Design the outer wall of the water jacket behind a furnace's door flange. Fifteen are needed a year.

Use the flange's axis and rear face as datum; angles run anticlockwise from the right, as the operator sees them. The flange is 960 mm across. The jacket's back plate, also 960, begins 34 behind it, and the inner wall has a radius of 318. All three are stainless 304 and are welded up with your part.

Water at 3 bar enters at 270° and leaves at 90°. Three spare ports, at 181°, 236° and 305°, are plugged. All five take G1/2 male threads up to 12 long, centred 17 behind the flange.

Five door-clamp lugs, 34 wide, are welded on at radius 480, at 30°, 109°, 170°, 231° and 310°, overlapping the flange's edge. Each is pulled toward the operator with 2.1 kN, acting at radius 452.

This wall holds water, takes five pipe threads and backs the clamp lugs. It is a hoop of stainless 304, which doesn't rust in the water and welds to the flange and back plate of the same steel. Strip is rolled and butt welded, because a ring of 960 cut from solid plate would waste nearly all of it.

The hoop is 960 outside and 34 wide, to fill the space between flange and back. Its 12 mm thickness comes from the ports: the wall takes the whole 12 mm thread, and nothing juts into the water. The ports are drilled and tapped in a jig, on the middle of the width, with 6.5 of metal on either side.

Pressure is no problem. Even at a port, where 13 of the 34 width remains, the hoop alone would see 0.3 × 468 × 34/(12 × 13) = 31 N/mm². Each lug adds 2.1 × 28 = 59 Nm at the outer face, which the rim shares with the flange.

CAD program (CadQuery, mm):

```python
"""Jacket rim. The origin lies on the flange's axis at the back plate, 34 behind the flange; x points right and z toward the operator."""

import cadquery as cq

G12 = 20.955
DOOR_R = 480
DOOR_T = 15
DOOR_Y = -70
FLANGE_Y, FLANGE_T = DOOR_Y + DOOR_T, 15
JACKET_T = 6
RIM_T = 12
JACKET_W = -FLANGE_Y - FLANGE_T - JACKET_T
JACKET_PLUG_ANGLES = (181, 236, 305)


rim = cq.Workplane("XY").circle(DOOR_R).circle(DOOR_R - RIM_T).extrude(JACKET_W)

# G1/2 ports
port = cq.Workplane("YZ", origin=(DOOR_R - 20, 0, JACKET_W / 2)).circle(G12 / 2).extrude(20)
for a in (90, 270, *JACKET_PLUG_ANGLES):
    rim = rim.cut(port.rotate((0, 0, 0), (0, 0, 1), a))

result = rim
```
